Please design the floor of a small quadcopter frame, 400 a year, for dry outdoor use. Datum: middle of the flight boards, x across, y to the tail.

- Four 15 mm wide arms lie on it, running 16.5° forward and 43° aft of straight across. M3 screws from below: (±18.8, -35.1), (±45.6, -43.0), (±14.4, 44.2), (±44.4, 72.2).
- M3 posts, 5 mm across: (±19.5, -90.5), (±19.5, -50), (±18, 72), (±18, 148).
- Two upright plates, 2 mm thick, with 4 mm tabs at x ±14, y -87.5 and -73. They pass ahead of the floor at y -94.9.
- Transmitter at y 117: 20 and 25.5 mm squares (M2), 30.5 mm (M3). Its hood: M2 at (±17, 88.5).
- Flight boards sit above on 20 and 30.5 mm squares, or 25.5 mm turned 45°; their screws enter from below.

Thrust loads a front arm's screws with up to 83 N.

The floor has to tie arms, posts and upright plates together and still let a driver reach the flight boards. I rout it from 3 mm phenolic laminate: it is flat, insulating under the transmitter, and all its features are through-cuts.

Ears 15.6 mm wide follow the arms and end 6.5 mm beyond the outer screws, so each root is backed over both screws. Between the ears the plate is 52 mm wide. A 42 mm window there clears the outermost M3 heads, which reach x ±20.8 on the turned square, and leaves a 5 mm strip on each side.

The nose stops at y -94.5, 0.4 mm short of the upright plates. Their tabs get slots of 4.1 x 2.1 mm with small round corner reliefs, because a cutter cannot leave the square corners the tabs have. A window under the transmitter lets air to it; others save weight. Posts and arms use 3.2 mm clearance holes, since their threads are above.

The model, in build123d:

```python
"""Bottom plate."""

import math
from build123d import *

M2_HOLE = 2.2
M3_HOLE = 3.2
CORNER = 1.2  # smallest inside radius of a routed outline
BOTTOM_T = 3
CHEEK_T = 2
NOSE_Y, TAIL_Y = -94.5, 152
NOSE_POST, FRONT_POST, MID_POST, TAIL_POST = (19.5, -90.5), (19.5, -50), (18, 72), (18, 148)
MOTOR_X = 130
FRONT_ARM = {"motor_y": -68, "sweep": -16.5, "screws": (-116, -88), "ear": -81.5, "blend": 8, "holes": 1}
REAR_ARM = {"motor_y": 152, "sweep": 43, "screws": (-158, -117), "ear": -110.5, "blend": 12, "holes": 2}
EAR_W = 15.6
EAR_CHAMFER = 2.5
EAR_R = 2
STACK_SMALL, STACK_MIDDLE, STACK_LARGE = 20, 25.5, 30.5
VTX_Y = 117  # middle of the transmitter bay and its holes
WAIST_X = 26
BOTTOM_FRONT_BLEND, BOTTOM_REAR_BLEND = 7, 4
BOTTOM_NOSE = [(0, NOSE_Y), (21, NOSE_Y, 2), (23.3, -92, 2), (23.3, -86.5, 1), (20.5, -83.5, 2), (20.5, -67, 2), (23.5, -63.5, 1)]
BOTTOM_TAIL = [(22.5, 89, 1), (20, 93, 2), (20, 119, 2), (22, 123, 1), (22, TAIL_Y, 3), (13, TAIL_Y, 2), (6, 147, 3), (0, 147)]
BOTTOM_VENT_Y, BOTTOM_VENT_D = (99.5, 111.5), 5
BOTTOM_CHEVRON = [(0, 87, CORNER), (6, 83, CORNER), (6, 88, CORNER), (0, 92, CORNER)]
STACK_WINDOW_X = 21  # the screws of all three stack patterns go in through the window
STACK_WINDOW = [(0, -21, 10), (STACK_WINDOW_X, -26, 4), (STACK_WINDOW_X, 33, 4), (0, 23, 10)]
ROOT_WINDOW = [(0, 42, 2), (13, 54, 2), (13, 60, 2), (0, 60)]  # behind the rear roots
CAMERA_WINDOW = [(0, -90), (9.5, -90, 2), (9.5, -69, 2), (0, -65, 2)]
VTX_WINDOW = [(0, 116), (6, 116, 2), (6, 121, 2), (0, 129, 2)]  # cools the transmitter
CAGE_X = 13
TAB_Y = (-87.5, -73)
TAB_L = 4
TAB_PLAY, TAB_RELIEF = 0.1, 0.55  # each slot is this much longer and wider than its tab, with a round relief at each corner
CRADLE_FOOT = (17, 88.5)


def outline(corners):
    """A sketch through corners (x, y) or (x, y, radius)."""
    points = [c[:2] for c in corners]
    turn = sum(a[0] * b[1] - a[1] * b[0] for a, b in zip(points, points[1:] + points[:1]))
    with BuildSketch(mode=Mode.PRIVATE) as shape:
        Polygon(*(points if turn > 0 else points[::-1]), align=None)
        for x, y, radius in (c for c in corners if len(c) == 3):
            fillet(shape.vertices().sort_by_distance((x, y, 0))[0], radius)
    return shape.sketch


def flipped(corners):
    """The same corners on the other side of the centre line x = 0."""
    return [(-c[0], *c[1:]) for c in corners]


def symmetric(half):
    """The whole outline from its right half; a plain point on the centre line is no corner."""
    half = [c for c in half if c[0] or len(c) == 3]
    return half + flipped([c for c in half if c[0]])[::-1]


def both_sides(*points):
    return [(side * x, y) for x, y in points for side in (1, -1)]


def on_arm(arm, u, v=0):
    """Where a point of the right arm lies in plan."""
    a = math.radians(arm["sweep"])
    return MOTOR_X + u * math.cos(a) - v * math.sin(a), arm["motor_y"] + u * math.sin(a) + v * math.cos(a)


def u_at(arm, x, v):
    """How far along the right arm its line v crosses a given x."""
    a = math.radians(arm["sweep"])
    return (x - MOTOR_X + v * math.sin(a)) / math.cos(a)


def ear(arm, x_front, r_front, x_rear, r_rear):
    """The corners of a plate's ear along an arm, from its front root round to its rear root."""
    v, end, c = EAR_W / 2, arm["ear"], EAR_CHAMFER
    tip = [(end - c, -v), (end, c - v), (end, v - c), (end - c, v)]
    return [(*on_arm(arm, u_at(arm, x_front, -v), -v), r_front), *[(*on_arm(arm, *p), EAR_R) for p in tip],
            (*on_arm(arm, u_at(arm, x_rear, v), v), r_rear)]


POSTS = both_sides(NOSE_POST, FRONT_POST, MID_POST, TAIL_POST)
ARM_SCREWS = both_sides(*[on_arm(arm, u) for arm in (FRONT_ARM, REAR_ARM) for u in arm["screws"]])
TAB_SLOTS = both_sides(*[(CAGE_X + CHEEK_T / 2, y) for y in TAB_Y])


def tab_slots():
    """Slots for the tabs of the camera plates, relieved for their square corners."""
    width, length = CHEEK_T + TAB_PLAY, TAB_L + TAB_PLAY
    with BuildSketch(mode=Mode.PRIVATE) as slots:
        with Locations(*TAB_SLOTS):
            Rectangle(width, length)
            with GridLocations(width, length - 2 * TAB_RELIEF, 2, 2):
                Circle(TAB_RELIEF)
    return slots.sketch


half = [*BOTTOM_NOSE, *ear(FRONT_ARM, BOTTOM_NOSE[-1][0], BOTTOM_FRONT_BLEND, WAIST_X, FRONT_ARM["blend"]),
        *ear(REAR_ARM, WAIST_X, REAR_ARM["blend"], BOTTOM_TAIL[0][0], BOTTOM_REAR_BLEND), *BOTTOM_TAIL]
with BuildPart() as plate:
    extrude(outline(symmetric(half)), BOTTOM_T)
    for opening in (*[outline(symmetric(w)) for w in (BOTTOM_CHEVRON, STACK_WINDOW, ROOT_WINDOW, CAMERA_WINDOW, VTX_WINDOW)], tab_slots()):
        extrude(opening, BOTTOM_T, mode=Mode.SUBTRACT)
    with Locations(*POSTS, *ARM_SCREWS):
        Hole(M3_HOLE / 2)
    with Locations(*both_sides(CRADLE_FOOT)):
        Hole(M2_HOLE / 2)
    with Locations(*[(0, y) for y in BOTTOM_VENT_Y]):
        Hole(BOTTOM_VENT_D / 2)
    for side, d in ((STACK_SMALL, M2_HOLE), (STACK_MIDDLE, M2_HOLE), (STACK_LARGE, M3_HOLE)):
        with Locations((0, VTX_Y)), GridLocations(side, side, 2, 2):
            Hole(d / 2)

result = plate.part
```
